Our pool robot needs lift high up on both sides, so that it sinks gently and stays upright. Design the body that gives it: at least 0.4 kg of net lift a side, 2 m down in chlorinated water. One part has to serve left and right, turned end for end; we need 60,000 a year.

Measure x outward from the robot's centre plane, y from the part's middle, z up from the tub's top edge. A tongue stands on the tub at x 133.8, y ±30, 14 high and 1.8 thick at its tip. Screw pockets, 15.6 wide at the foot, 15.2 at the top and 15 high, rise from x 132.8 outward at y −92 and +44; on the other side they meet the turned part at +92 and −44. Ribs in the shell come down to z 66.2. The shell's inner face leans from x 157 at z 13 to x 138 at z 66. The filter basket is lowered by hand inside x 96 and mustn't catch.

Net lift of 0.4 kg takes a little over 0.4 litres of something that never soaks up water. I use closed-cell foam, moulded from beads at about 60 g/l. The block is 212 long, 40 wide at its foot and 66 high, and narrows upward with the shell. After its cuts it holds about 0.47 litres: 0.47 × 0.94 = 0.44 kg of lift.

A slot in the foot takes the tongue. It is 1.5 wide against the tongue's 1.8, so the foam grips and needs no screw; the shell's ribs, 0.2 above the top, keep it from floating off.

Only two notches are used on either side, but I cut all four, at y ±44 and ±92. That lets one mould serve both sides. They are 17 wide at the top and nearly 19 at the foot, which leaves at least 0.9 each side of a pocket.

The upper inner edge is bevelled over its top 18 mm, so a basket lowered off centre slides inward instead of landing on the foam.

The part in CadQuery (millimetres):

```python
"""Float. Pushed onto the tongue on the chassis's side wall. The pair leaves the robot about half a kilogram heavy in water, and keeps it upright. Here z = 0 lies 149 below the tub's top edge."""

import math
import cadquery as cq

DRAFT = 0.6  # degrees, on deep walls and bosses
SLOPE = math.tan(math.radians(DRAFT))
SHUT_OFF = math.tan(math.radians(3.5))  # the lean of faces on which a mould's halves shut
SIDES = (1, -1)  # left, right
SHELL_SCREWS, EAR_Z = [(s * 147.5, y) for s in SIDES for y in (-68, 68)], 164
TUB_X = 135
TUB_TOP = 149
FLOAT_Y, FLOAT_HALF, FLOAT_X, FLOAT_Z, TONGUE_HALF, TONGUE_H = 24, 106, (101, 141), (TUB_TOP, 215), 30, 14
FLOAT_NOTCHES = [y + s * FLOAT_Y for _, y in SHELL_SCREWS[:2] for s in SIDES]


def oblong(x0, x1, y0, y1, r, z, inset=0):
    """A rectangle with round corners at height z, made smaller all round by inset."""
    shape = cq.Sketch().rect(x1 - x0 - 2 * inset, y1 - y0 - 2 * inset).vertices().fillet(r - inset).reset()
    return shape.moved(cq.Location(cq.Vector((x0 + x1) / 2, (y0 + y1) / 2, z)))


def tapered(x, y, z0, z1, width, length, inset0, inset1):
    """A block about (x, y) with straight sides, its rectangle made smaller all round by inset0 at z0 and inset1 at z1."""
    return (
        cq.Workplane("XY", origin=(x, y, z0))
        .rect(width - 2 * inset0, length - 2 * inset0)
        .workplane(offset=z1 - z0)
        .rect(width - 2 * inset1, length - 2 * inset1)
        .loft(ruled=True)
    )


def tongue(thick, more=0):
    """Drawn about the float's middle."""
    z0, z1 = TUB_TOP - 1, TUB_TOP + TONGUE_H + more
    return tapered(TUB_X - 1.2, 0, z0, z1, thick, 2 * TONGUE_HALF, -(z1 - z0) * SLOPE, 0)


def float_notches():
    """Round the chassis's screw pockets, whichever side the float stands on."""
    z0, z1 = FLOAT_Z[0] - 1, EAR_Z + 0.5
    return [tapered(TUB_X + 5, y, z0, z1, 15, 17, (z0 - EAR_Z) * SHUT_OFF, (z1 - EAR_Z) * SHUT_OFF) for y in FLOAT_NOTCHES]


(x0, x1), (low, high) = FLOAT_X, FLOAT_Z
foam = (
    cq.Workplane("XY")
    .placeSketch(
        oblong(x0, x1, -FLOAT_HALF, FLOAT_HALF, 5, low),
        oblong(x0, x1 - 3, -FLOAT_HALF, FLOAT_HALF, 5, high, 1.6),
    )
    .loft(ruled=True)
)
lead_in = (
    cq.Workplane("XZ")
    .polyline([(x0 - 1, high - 21), (x0 + 17, high + 1), (x0 - 1, high + 1)])
    .close()
    .extrude(FLOAT_HALF + 1, both=True)
)
foam = foam.cut(lead_in)  # leads the basket in
foam = foam.cut(tongue(1.5, 0.5))
for notch in float_notches():
    foam = foam.cut(notch)

result = foam
```
